A pool cleaner wipes the floor with two foam rollers. We need the piece at each end of a roller that takes its turn from the axle: 60,000 a year.

Measure from the end face of the roller's tube, outward positive.
- Tube: PVC, 63 mm outside, 58 mm bore, with a rib along the bore 3 mm wide and 1.6 mm high.
- Foam sleeve over the tube, flush with its end, about 92 mm across; it must not creep off.
- Axle: 12 mm hexagon, pushed through after the roller is built, so the hexagons of both ends must line up.
- A pulley hub, 16.7 mm across, has its face at +30 and turns with the axle. It locates the roller endwise, with less than 1 mm of play at each end.

Peak torque is 2.4 N m. The roller runs in chlorinated water and has to fill and empty by itself.

Since the tube is PVC, I mould the end in PVC too and cement it in. The plug is 18 mm deep and 57.9 mm across at the flange, which leaves 0.1 mm for cement. At 2.4 N m the joint carries 83 N round its edge, over some 2,300 mm², so it is hardly loaded.

A slot takes the tube's rib. It is 4.8 mm wide where it enters and 3.2 mm at the flange, so it finds the rib easily and then sets the hexagon's angle.

The flange is 69 mm across and 3 mm thick, and overlaps the foam by about 3 mm. From it a neck reaches to +29.3 and leaves 0.7 mm to the pulley.

The hexagon is closest at the flange, 12.15 mm, and opens with the draft to 12.8 mm at the neck's tip. Torque therefore enters beside the plug. Six 8 mm holes in the flange let water in and out. They sit 26 mm from the axis and run on through the plug's wall, because the tube's bore reaches 29 mm. Holes at 18 mm, through the flange only, would clear the plug but reach just 22 mm, and the roller would keep water 7 to 9 mm deep, some 40 to 70 ml, and as much air when it fills. With these, a hole at the bottom drains the bore, and with the bottom midway between two holes less than 3 mm stays, some 10 ml. The holes open with the draft to 8.4 mm at the plug's inner end. They take about a fifth of the cemented area, which the joint can spare.

The part in build123d (millimetres):

```python
"""Roller end. z runs outward along the axle from the middle of the roller; the tube's end face, from which the brief measures, lies at z = 127."""

from math import cos, radians, sin, sqrt, tan
from build123d import *

SMOOTH = "smooth"  # marks a point of an outline that a curve runs through
WALL = 3
DRAFT = tan(radians(0.6))
END_PLAY = 0.7
HEX = 12
PULLEY_X = (157, 200.3)
ROLLER_X = 127
TUBE_D = 63
TUBE_WALL = 2.5
TUBE_KEY = (3, 1.6)  # a rib along the bore clocks the roller's two ends to each other


def offset_points(points, grow):
    """The points of a closed outline, moved outward by grow."""
    flat = [Vector(*p[:2]) for p in points]
    way = 1 if sum(a.cross(b).Z for a, b in zip(flat, flat[1:] + flat[:1])) > 0 else -1
    moved = []
    for before, here, after in zip(flat[-1:] + flat, flat, flat[1:] + flat[:1]):
        a, b = ((q - p).normalized().cross(Vector(0, 0, way)) for p, q in ((before, here), (here, after)))
        moved.append(here + (a + b) * (grow / (1 + a.dot(b))))
    return moved, way


def outline(points, grow=0.0):
    """A closed wire: (u, v) is a corner, (u, v, r) a rounded corner, (u, v, SMOOTH) lies on a curve."""
    moved, way = offset_points(points, grow)
    if all(p[2:] == (SMOOTH,) for p in points):
        return Wire([Edge.make_spline(moved, periodic=True)])
    first = next(k for k, p in enumerate(points) if p[2:] != (SMOOTH,))
    points, moved = points[first:] + points[:first], moved[first:] + moved[:first]
    stations = []
    for p, before, here, after in zip(points, moved[-1:] + moved, moved, moved[1:] + moved[:1]):
        if p[2:] in ((), (SMOOTH,)):
            stations.append((here, None, here))
            continue
        a, b = (before - here).normalized(), (after - here).normalized()
        half = radians(a.get_angle(b)) / 2
        r = max(p[2] + grow * (1 if b.cross(a).Z * way > 0 else -1), 0.4)
        stations.append((here + a * (r / tan(half)), here + (a + b).normalized() * (r / sin(half) - r), here + b * (r / tan(half))))
    edges, run = [], [stations[0][2]]
    for k in (*range(1, len(points)), 0):
        start, middle, end = stations[k]
        run.append(start)
        if points[k][2:] == (SMOOTH,):
            continue
        edges.append(Edge.make_line(*run) if len(run) == 2 else Edge.make_spline(run))
        edges += [Edge.make_three_point_arc(start, middle, end)] if middle is not None else []
        run = [end]
    return Wire(edges)


def prism(points, *levels, plane=Plane.XY):
    """A solid through an outline at several levels, each a height or (height, grow)."""
    levels = [v if isinstance(v, tuple) else (v, 0) for v in levels]
    if len(levels) == 2 and levels[0][1] == levels[1][1]:
        return Solid.extrude(Face(plane.offset(levels[0][0]) * outline(points, levels[0][1])), plane.z_dir * (levels[1][0] - levels[0][0]))
    return Solid.make_loft([plane.offset(h) * outline(points, grow) for h, grow in levels], ruled=True)


def rect(u0, u1, v0, v1, r=None):
    return [(u, v, r) if r else (u, v) for u, v in ((u0, v0), (u1, v0), (u1, v1), (u0, v1))]


def polar(r, angle, *rest):
    return (r * cos(radians(angle)), r * sin(radians(angle)), *rest)


def hexagon(across):
    return [polar(across / sqrt(3), 60 * k) for k in range(6)]


def turned(profile, at=(0, 0), plane=Plane.XY):
    """A profile of (radius, height) turned about the plane's normal through at."""
    return plane * Pos(*at) * Solid.revolve(Face(Plane.XZ * outline(profile)), 360, Axis.Z)


def hex_bore(neck, *ends):
    """A socket for the axle, closest at neck and drafted toward its ends."""
    levels = sorted([(neck, 0), *((z, DRAFT * abs(z - neck)) for z in ends)])
    return prism(hexagon(HEX + 0.15), *levels)


PLUG_DEPTH = 18

r, inner, tip = TUBE_D / 2 - TUBE_WALL - 0.05, ROLLER_X - PLUG_DEPTH, PULLEY_X[0] - END_PLAY
cup = [(0, ROLLER_X), (r - 2.5, ROLLER_X), (r - 2.3, inner), (r - 0.7, inner), (r - 0.18, inner + 1.5), (r, ROLLER_X), (TUBE_D / 2 + 3, ROLLER_X), (TUBE_D / 2 + 3, ROLLER_X + WALL), (9.6, ROLLER_X + WALL), (9.3, tip), (0, tip)]
with BuildPart() as end:
    add(turned(cup))
    add(hex_bore(ROLLER_X, ROLLER_X - 1, tip), mode=Mode.SUBTRACT)
    add(prism(rect(-TUBE_KEY[0] / 2, TUBE_KEY[0] / 2, r - 4, r + 1), (inner, 0.9), (inner + 2, 0.3), (ROLLER_X, 0.1)), mode=Mode.SUBTRACT)
    drain = [(0, inner), (4 + DRAFT * (PLUG_DEPTH + WALL), inner), (4, ROLLER_X + WALL), (0, ROLLER_X + WALL)]
    add([turned(drain, polar(26, 60 * k)) for k in range(6)], mode=Mode.SUBTRACT)  # through flange and plug, out to the tube's bore: the roller floods and drains

result = end.part
```
